Cables and an air hose pass through the middle of a robot's base joint. They need a smooth passage that stands still with the joint's output while the motor's hollow shaft spins round it. Distances are from the ledge in the output flange on which the part stands.

- Flange: a seat of Ø30.04 mm, 31 mm long, where the part is bonded in.
- Motor shaft: bore Ø32 mm, up to 2,400 rpm. It carries a lip seal for a 30 mm shaft at 64 to 68 mm, which holds back the reducer's grease, and a ball bearing of 30 mm bore at 179.5 to 183.5 mm, pushed on by hand.
- A magnetic encoder ring, bore Ø30.04 mm, is bonded on at 184 to 186 mm and must run true.
- Lines inside: Ø8.5, Ø5 and Ø6 mm.
- 300 a year.

A seal lip runs on this tube at π × 0.030 × 40 = 3.8 m/s, so the surface must be hard enough and ground. That points to steel, and C45 precision tube is already close to size and can be induction hardened under the lip.

One outside diameter serves every seat: 29.98 mm. It slides through the bearing with 0.02 mm of play, and leaves 0.06 mm for adhesive in the flange and under the encoder ring. A plain cylinder can be ground in one setting, so seal, bearing and encoder ring share an axis. It clears the spinning shaft by 1 mm all round.

The bore is 26 mm, which holds the three lines side by side and leaves a 2 mm wall. The length is 186 mm, flush with the encoder ring. Both ends have a 0.5 mm outside chamfer, so the tube passes the seal lip without cutting it. At the encoder ring's end the lines twist against the bore's edge whenever the joint turns, and a square edge can cut into them. So the bore's edge at 186 mm has a smooth 1 mm radius, which still leaves 0.5 mm of flat end face inside the chamfer. The bore's other edge, on the flange's ledge, stays square. A phosphate coat protects the steel outside the ground seats.

CAD program (CadQuery, mm):

```python
"""Base centre tube."""

import cadquery as cq

SLIDE = 0.02  # under a ball bearing's bore, where it is pushed on by hand

# Large drive
winding = 6.5
tube = (30, 26)
brake = (96, 16)

FRONT_WALL = 11
REAR_PLATE = 3.5
REAR_SPIGOT = 2.5

# Shoulder
stack = 50
# strain wave set 50 and its crossed roller bearing
nose = 14
bearing = (80, 124, 165, 22)
cup = 26
spline = (170, 22)

# heights over the housing's mouth
bearing_end = nose + bearing[3]
motor = bearing_end + cup + spline[1]
stack_start = FRONT_WALL + 1 + winding  # this and the next are from the motor housing's face
case_length = stack_start + stack + winding + 0.5 + REAR_SPIGOT
plate = motor + case_length
ring = plate + REAR_PLATE + brake[1] + 0.5

RING_HEIGHT = 3.5
BORE_EDGE = 1  # radius at the bore's open end, where the lines twist

d, bore, length = tube[0] - SLIDE, tube[1], ring + RING_HEIGHT + 0.5

result = (
    cq.Workplane("XY")
    .circle(d / 2)
    .circle(bore / 2)
    .extrude(length)
    .faces("<Z or >Z")
    .edges(cq.selectors.RadiusNthSelector(-1))
    .chamfer(0.5)
    .faces(">Z")
    .edges(cq.selectors.RadiusNthSelector(0))
    .fillet(BORE_EDGE)
)
```
